This is the lower plate of a welded box boom that carries a travelling robot arm underneath.

Measure x from the column's axis toward the tip, and y from the boom's middle, with minus to the front. The two side walls run from x = -310 to 2,840, are 10 mm thick and 450 mm high, and measure 310 mm over their outer faces. A like plate closes the top. Rail pads are welded underneath as far as x = 2,835, from x = 275 along y = -90 and from x = 210 along y = +90.

Also underneath sit two switch dogs, centred at (290, -27) and (2380, 27), each with two M10 screws 44 mm apart along x. An oil manifold at (-250, -132) has two M6 screws 80 mm apart along x.

The arm and its carriage weigh 3.5 kN and run out to x = 2,550. The boom is held up to x = 315, and may bend 0.2 mm under them. We need 60 a year.

Stiffness decides this plate. With 10 mm at top and bottom, the box has I = 480 x 10⁶ mm⁴. Under 3.5 kN at 2,235 mm from its support it bends 3,500 x 2,235³ / (3 x 210,000 x 480 x 10⁶) = 0.13 mm, inside the 0.2 mm allowed.

It is one piece of S355, 3,150 x 310 x 10 mm, cut from plate. The walls stand on it with their outer faces flush with its edges, so the box stays 310 mm wide.

The small fittings screw straight into the plate: four M10 threads for the switch dogs and two M6 for the manifold. They are tapped right through, because nobody can reach a nut once the box is closed. The holes are drilled in a jig while the plate is still loose and light. The rail pads take all the accurate machining, so this plate needs none.

CAD program (OpenSCAD, mm):

```openscad
// Boom bottom.

$fn = 96;

SWITCH_TRAVEL = 10;
SWITCH_DOG = [30, 70, 48];
STOP_SCREWS = [-22, 22];
BOOM_ROOT = -310;
BOOM_TIP = 2840;
BOOM_W = 310;
BOOM_T = 10;
MANIFOLD_X = -250;
MANIFOLD_Y = -132;
MANIFOLD_SCREWS = [-40, 40];
TRAVERSE_RANGE = [-1995, 5];
CARRIAGE_X = 2545;
TRAVERSE_SWITCHES = [[-215, -27], [-215, 27]];  // in the carriage, three diameters apart
TRAVERSE_DOGS = [
    for (i = [0, 1])
        let (end = TRAVERSE_RANGE[i], switch = TRAVERSE_SWITCHES[i])
        [CARRIAGE_X + switch[0] + end + sign(end) * (SWITCH_TRAVEL + SWITCH_DOG[1] / 2), switch[1]]
];

// A plate the length of the boom; x is measured from the column's axis.
module boom_plate(width) {
    translate([BOOM_ROOT, -width / 2])
        square([BOOM_TIP - BOOM_ROOT, width]);
}

linear_extrude(height = BOOM_T)
    difference() {
        boom_plate(BOOM_W);

        // M6 for the manifold
        for (x = MANIFOLD_SCREWS)
            translate([MANIFOLD_X + x, MANIFOLD_Y])
                circle(d = 6);

        // M10 for the traverse dogs
        for (dog = TRAVERSE_DOGS, along = STOP_SCREWS)
            translate([dog[0] + along, dog[1]])
                circle(d = 10);
    }
```
